This is the last gear inside a toy robot's power block. It turns a plug-in cross axle at the block's side. Distances are along its axis, from the block's middle plane.

- Driven 2:1 by a pinion of 10 teeth, module 0.7, shifted +0.4, at 10.7 mm centres; the pinion's teeth run from 22.7 to 28.1.
- Inner bearing: 3.0 mm bore, from 12.6 to 14.8; a lead-in widens its mouth at 14.8 to 3.6 mm.
- Outer bearing: 7.0 mm bore, from 28.3 to 31.8; a lead-in widens its mouth at 28.3 to 7.6 mm.
- Both bearings are nylon, and their facing sides limit the end float.
- The pinion's shaft also carries a wheel 15.6 mm across, from 19.6 to 22.7, which must pass clear.
- The axle is 4.78 mm across with ribs of 1.84. It is pushed in by hand to 26.1 and must turn without slip.
- Torque up to 0.108 N m; 183 rpm unloaded; greased.
- 120,000 a year.

The ratio asks for 20 teeth, 15.4 mm across the tips. I make them 4.3 mm wide: at 0.108 N m the tooth force is 15.4 N and the root stress about 16 MPa, which acetal carries. Acetal also runs well in nylon bearings.

Gear, both journals and socket are one moulding, so no joint between them has to pass the torque. The neighbouring wheel comes within 10.7 - 7.8 = 2.9 mm of this axis. The neck toward the inner bearing is therefore only 4.4 mm thick at the wheel, which leaves about 0.7 mm. It ends in a 2.85 mm stub.

The outer journal is 6.85 mm, so that the cross socket fits inside it. The socket is 5.8 mm deep for 5.7 mm of axle, and narrows to its gripping size near the bottom. A shoulder at each bearing leaves 0.15 mm, so the total float is 0.3 mm. The inner shoulder is what the neck needs its 4.4 mm for: draft thins it by 0.2 mm on the way there, and the bearing's mouth is 3.6 mm. A neck of 3.9 mm would end at 3.7 mm, with a ledge of only 0.05 mm, less than the 0.075 mm that the stub can shift sideways. From 4.4 mm the shoulder is 4.2 mm across, with a ledge of 0.3 mm.

The wheel's inner face is cored 1.2 mm deep between neck and rim. That thins the web to 3.1 mm, still much thicker than the 1.2 mm rim, so the first mouldings should be cut open there, and through the neck, which is thicker still, to look for voids. A deeper core would thin the 1.3 mm under the socket's arms. No slides are needed.

CAD program (CadQuery, mm):

```python
"""Output gear. The last wheel, between a stub that runs in the plate and a journal with the cross socket.
The plate holds the inner bearing, the cover the outer one. z = 0 is the wheel's inner face, 23.5 from the block's
middle plane, and z points out of the block's side."""

import math
import cadquery as cq

PLAY = 0.1  # the journal's end stands back so far from the block's side, and the stub's end twice as far from its bearing's inner end
DRAFT = 0.6
SLOPE = math.tan(math.radians(DRAFT))
SOCKET_D, SOCKET_RIB = 4.8, 1.82  # at its waist a cross hole is 0.02 tight on the ribs and clears their tips: 7 to 16 N push an axle through
BLOCK_W = 63.8
MODULE, TEETH = 0.7, 20
TRACK = (23.5, 27.8)
FINE_BACKLASH = 0.14
FINE_DEDENDUM = 1.35
ROOT_ROUND = 0.4
WHEEL_WEB, WHEEL_RIM = 2, 1.2  # least web, and rim, of a wide wheel; its core is at most as deep as the rim is thick
GEAR_HUB = 4.4  # neck at the wheel; draft leaves 4.2 at the inner bearing, whose mouth is 3.6
GEAR_FLOAT = 0.15
JOURNAL_D = 7
STUB_D = 3
JOURNAL_PLAY = 0.15
THRUST_D = 8.6
OUTPUT_SOCKET, OUTPUT_GRIP = 5.8, 5.2
PLATE_Y = (12.6, 14.8)
COVER_Y = (28.3, 30.4)


def level(z, way=1):
    """The workplane at height z, facing up or down."""
    return cq.Workplane(cq.Plane(origin=(0, 0, z), xDir=(1, 0, 0), normal=(0, 0, way)))


def peg(d, z0, z1):
    """A round boss or hole that has its size at z0 and narrows by the draft toward z1."""
    return level(z0, 1 if z1 > z0 else -1).circle(d / 2).extrude(abs(z1 - z0), taper=DRAFT)


def axle_socket(z, depth, grip, width=SOCKET_RIB):
    """The room of a cross hole from its mouth at z down to depth; it narrows by the draft, and has its size at the depth grip."""
    arm, rib = SOCKET_D / 2 + grip * SLOPE, width / 2 + grip * SLOPE
    room = level(z, -1).rect(2 * arm, 2 * rib).extrude(depth, taper=DRAFT)
    return room.union(level(z, -1).rect(2 * rib, 2 * arm).extrude(depth, taper=DRAFT))


def tooth_outline(teeth, module, backlash, dedendum, root_round):
    """Involute teeth of 20 degrees, one of them centred on +x. The lowest root_round modules of each gap are one arc."""
    pitch, pressure = module * teeth / 2, math.radians(20)
    base, tip, root = pitch * math.cos(pressure), pitch + module, pitch - module * dedendum
    thick = (module * math.pi / 2 - backlash) / (2 * pitch)

    def involute(angle):
        return math.tan(angle) - angle

    def flank(r, k, side):
        angle = 2 * math.pi * k / teeth + side * (thick + involute(pressure) - involute(math.acos(min(base / r, 1))))
        return r * math.cos(angle), r * math.sin(angle)

    low = root + module * root_round
    middle = (base + tip) / 2
    outline = cq.Workplane("XY").moveTo(*flank(low, 0, -1))
    for k in range(teeth):
        outline = (
            outline.lineTo(*flank(base, k, -1))
            .threePointArc(flank(middle, k, -1), flank(tip, k, -1))
            .lineTo(*flank(tip, k, 1))
            .threePointArc(flank(middle, k, 1), flank(base, k, 1))
            .lineTo(*flank(low, k, 1))
            .threePointArc(flank(root, k + 0.5, 0), flank(low, k + 1, -1))
        )
    return outline.close()


HALF_W = BLOCK_W / 2

inner, outer = TRACK
stub, shoulder, thrust, end = (y - inner for y in (PLATE_Y[0] + 2 * PLAY, PLATE_Y[1] + GEAR_FLOAT, COVER_Y[0] - GEAR_FLOAT, HALF_W - PLAY))
cored = min(outer - inner - WHEEL_WEB, WHEEL_RIM)

# the wheel, cored between hub and rim
gear = tooth_outline(TEETH, MODULE, FINE_BACKLASH * MODULE, FINE_DEDENDUM, ROOT_ROUND).extrude(outer - inner)
gear = gear.cut(peg(MODULE * (TEETH - 2 * FINE_DEDENDUM) - 2 * WHEEL_RIM, 0, cored))

# hub, thrust face, stub and journal
gear = gear.union(peg(GEAR_HUB, cored, shoulder))
gear = gear.union(peg(THRUST_D, outer - inner, thrust))
for d, start, stop in ((STUB_D, stub, shoulder), (JOURNAL_D, thrust, end)):
    gear = gear.union(level(start).circle((d - JOURNAL_PLAY) / 2).extrude(stop - start))

result = gear.cut(axle_socket(end, OUTPUT_SOCKET, OUTPUT_GRIP))
```
